Two assembly screws show in the outer face of a toy robot's right thigh. A raised pad hides them, gives the thigh its shape, and comes off again for repair.

Positions are from the knee axis, u rearward and v up, in mm; heights are outward from the seat.
- Seat: a flat recess 0.5 deep, reaching about from u = 11 to 69 and v = 7 to 54, with rounded corners.
- Screws to hide: 5 mm wells at (30, 25) and (49, 35).
- The thigh offers a window 2.1 × 4, from u = 12.7 to 14.8 and with its middle at v = 17, with a catch on its front side 7 below the seat.
- It also has a 3 mm hole at (58, 24) and a pilot, 6 deep, for a 2.2 × 6.5 screw at (61, 42).
- Children grip the robot here and pick at edges. Indoor use.
- 60,000 a year.

Because the pad has to come off for repair but not under a child's fingers, I hold it in two ways. A hook at the front edge goes in first, and one screw at the upper rear locks it. A 2.8 mm peg at (58, 24) places it for the screw, and the hook, 3.6 mm wide in the 4 mm window, stops it from turning about that screw.

It is injection-moulded in ABS. The top is a shallow dome of 190 mm radius, 6.4 mm high in the middle and about 4 mm at the ends. Solid, that would sink and cool slowly, so it is hollow from below, with a 1.3 mm top and flanks of 1.6 to 2.1 mm. A solid post for the peg would be 3 mm thick behind that top, and could leave a sink mark on the face. So it has a 1.5 mm core, 5.7 mm deep from the peg's tip, which leaves it walls of 0.6 to 0.8 mm.

The screw passes an 8 mm boss, and its head sits in a 5 mm well, 1.4 mm above the seat. That leaves 5.1 mm of thread in the thigh, inside the 6 mm pilot.

A honeycomb of grooves, 0.3 mm deep at 7.4 mm pitch, covers the face. It is cut in the cavity and costs nothing per piece.

The part in FreeCAD (millimetres):

```python
"""Right thigh insert. x is u and y is v, from the knee axis; the seat is z = 0. It is the left one mirrored, so outward is -z."""

import math
import FreeCAD as App
import Part
from FreeCAD import Vector

THIN_WALL = 1.3
RIB_DRAFT = 0.6
COVE = 0.7
FIT = 0.1  # play a side where mouldings nest
HOOK_W, HOOK_T, HOOK_L, BARB, BARB_RAMP = 3.6, 1.25, 7, 0.65, 0.45  # the hooks of trim, each placed by (u, v, the way it faces)
COMB_GROOVE, COMB_DEPTH = 0.45, 0.3  # honeycomb relief
CLEAR_D = 2.5
WELL_D = 5.0
THIGH_INSERT = [(11.5, 17), (13, 24), (18.5, 31), (26.5, 39), (35, 46), (44, 51.5), (55, 53), (64, 48.5), (68.5, 38.5), (65.5, 26.5), (54, 15), (40, 9.3), (28, 7.6), (19.5, 8.5), (14, 11.5)]
THIGH_HOOKS = [(12.9, 17, 180)]
THIGH_PEG = (58, 24)
THIGH_SCREW = (61, 42)
PEG_D = 3


def knots(points):
    spacing = [0.0]
    for a, b in zip(points, [*points[1:], points[0]]):
        spacing.append(spacing[-1] + math.dist(a, b) ** 0.75)
    return spacing


def closed_spline(points, spacing):
    spline = Part.BSplineCurve()
    spline.interpolate(Points=[Vector(*p) for p in points], PeriodicFlag=True, Parameters=spacing)
    return spline


def loop(points, spacing):
    """The closed spline through points, in two edges."""
    spline, middle = closed_spline(points, spacing), len(points) // 2
    spline.setNotPeriodic()
    edges = []
    for a, b in ((0, middle), (middle, len(points))):
        half = spline.copy()
        half.segment(spacing[a], spacing[b])
        edges.append(half.toShape())
    return Part.Wire(edges)


def inset(points, by):
    """The smooth outline through points, moved inward."""
    way = math.copysign(1, sum(a[0] * b[1] - b[0] * a[1] for a, b in zip(points, [*points[1:], points[0]])))
    spacing = knots(points)
    spline = closed_spline([(u, v, 0) for u, v in points], spacing)
    moved = []
    for (u, v), at in zip(points, spacing):
        t = spline.getD1(at)[1]
        moved.append((u - way * by * t.y / t.Length, v + way * by * t.x / t.Length))
    return moved


def tapered(points, *levels):
    """Straight flanks through the outline at each (z, inset)."""
    wires = [loop([(u, v, z) for u, v in inset(points, by)], knots(points)) for z, by in levels]
    return Part.makeLoft(wires, True, True)


def pin(at, d, z0, z1, draft=0.0):
    """Round, d across at z0; a positive draft narrows it toward z1."""
    base, way, height = Vector(*at, z0), Vector(0, 0, math.copysign(1, z1 - z0)), abs(z1 - z0)
    if not draft:
        return Part.makeCylinder(d / 2, height, base, way)
    return Part.makeCone(d / 2, d / 2 - math.tan(math.radians(draft)) * height, height, base, way)


def slab(u0, u1, v0, v1, z0, z1, draft):
    """A block with these sides at z0; a positive draft narrows it toward z1."""
    def frame(z, by):
        corners = [(u0 + by, v0 + by), (u1 - by, v0 + by), (u1 - by, v1 - by), (u0 + by, v1 - by), (u0 + by, v0 + by)]
        return Part.makePolygon([Vector(u, v, z) for u, v in corners])
    return Part.makeLoft([frame(z0, 0), frame(z1, math.tan(math.radians(draft)) * abs(z1 - z0))], True, True)


def polar(radius, angle):
    return radius * math.cos(math.radians(angle)), radius * math.sin(math.radians(angle))


def boss(at, d):
    return pin(at, d, 0, 50, -RIB_DRAFT)


def hooks(places, root):
    """They hang from z = 0. A barb is square."""
    tip = -HOOK_L - 2.2
    corners = [(0, root), (0, -HOOK_L - 0.15), (BARB, -HOOK_L - 0.15), (BARB, -HOOK_L - BARB_RAMP - 0.3), (-0.1, tip), (0.2 - HOOK_T, tip), (-HOOK_T, root), (0, root)]
    profile = Part.Face(Part.makePolygon([Vector(x, -HOOK_W, z) for x, z in corners]))
    arm = profile.extrude(Vector(0, 2 * HOOK_W, 0))
    arm = arm.common(slab(-3, 3, -HOOK_W / 2, HOOK_W / 2, root + 0.1, tip - 1, RIB_DRAFT))
    return [arm.rotated(Vector(0, 0, 0), Vector(0, 0, 1), turn).translated(Vector(u, v, 0)) for u, v, turn in places]


def honeycomb(outline, pitch, z0, z1):
    """The grooves between hexagons, inside outline."""
    field = Part.Face(loop([(u, v, z0) for u, v in outline], knots(outline)))
    box, cells = field.optimalBoundingBox(), []
    middle = Vector(box.Center.x, box.Center.y, z0)
    reach = int(max(box.XLength, box.YLength) / pitch / 1.5) + 2
    for row in range(-reach, reach + 1):
        for column in range(-reach, reach + 1):
            at = middle + Vector((column + row % 2 / 2 + 0.1) * pitch, (row + 0.15) * pitch * math.sqrt(3) / 2, 0)
            if abs(at.x - middle.x) < box.XLength / 2 + pitch * 0.6 and abs(at.y - middle.y) < box.YLength / 2 + pitch * 0.6:
                corners = [at + Vector(*polar((pitch - COMB_GROOVE) / math.sqrt(3), 30 + 60 * k), 0) for k in range(6)]
                cells.append(Part.Face(Part.makePolygon([*corners, corners[0]])))
    grooves = max(field.cut(cells).Faces, key=lambda f: f.Area)
    return grooves.extrude(Vector(0, 0, z1 - z0))


def crown(at, top, radius):
    """All that lies under a shallow dome."""
    # on its side, so that the seam and the poles stay clear of the dome
    ball = Part.makeSphere(radius).rotated(Vector(0, 0, 0), Vector(0, 1, 0), 90)
    return ball.translated(Vector(*at, top - radius))


def make_left_thigh_insert():
    middle, top, radius = (39, 29), 6.4, 190

    room = tapered(THIGH_INSERT, (-1, 1.3), (6, 3.2)).common(crown(middle, top - THIN_WALL, radius))
    ceiling = max(room.Faces, key=lambda f: f.CenterOfMass.z)
    room = room.makeFillet(COVE, ceiling.Edges)
    room = room.cut([boss(THIGH_SCREW, 8), boss(THIGH_PEG, PEG_D - FIT)])

    pad = tapered(THIGH_INSERT, (0, 0), (2.5, 0.1), (top + 0.5, 2.4)).common(crown(middle, top, radius))
    comb = honeycomb(inset(THIGH_INSERT, 2.8), 7.4, 1, top + 1).cut(crown(middle, top - COMB_DEPTH, radius))
    pad = pad.cut(room).cut(comb)
    pad = pad.fuse([*hooks(THIGH_HOOKS, 3.4), pin(THIGH_PEG, PEG_D - 2 * FIT, 0.5, -1.6, 1)]).removeSplitter()
    pad = pad.cut(pin(THIGH_SCREW, WELL_D, 1.4, top + 1, -8)).cut(pin(THIGH_SCREW, CLEAR_D, -1, 2))
    return pad.cut(pin(THIGH_PEG, 1.5, -2, 4.1, RIB_DRAFT))  # cores the peg and its post up to the top, against a sink mark


result = make_left_thigh_insert().mirror(Vector(0, 0, 0), Vector(0, 0, 1))
Part.show(result)
```
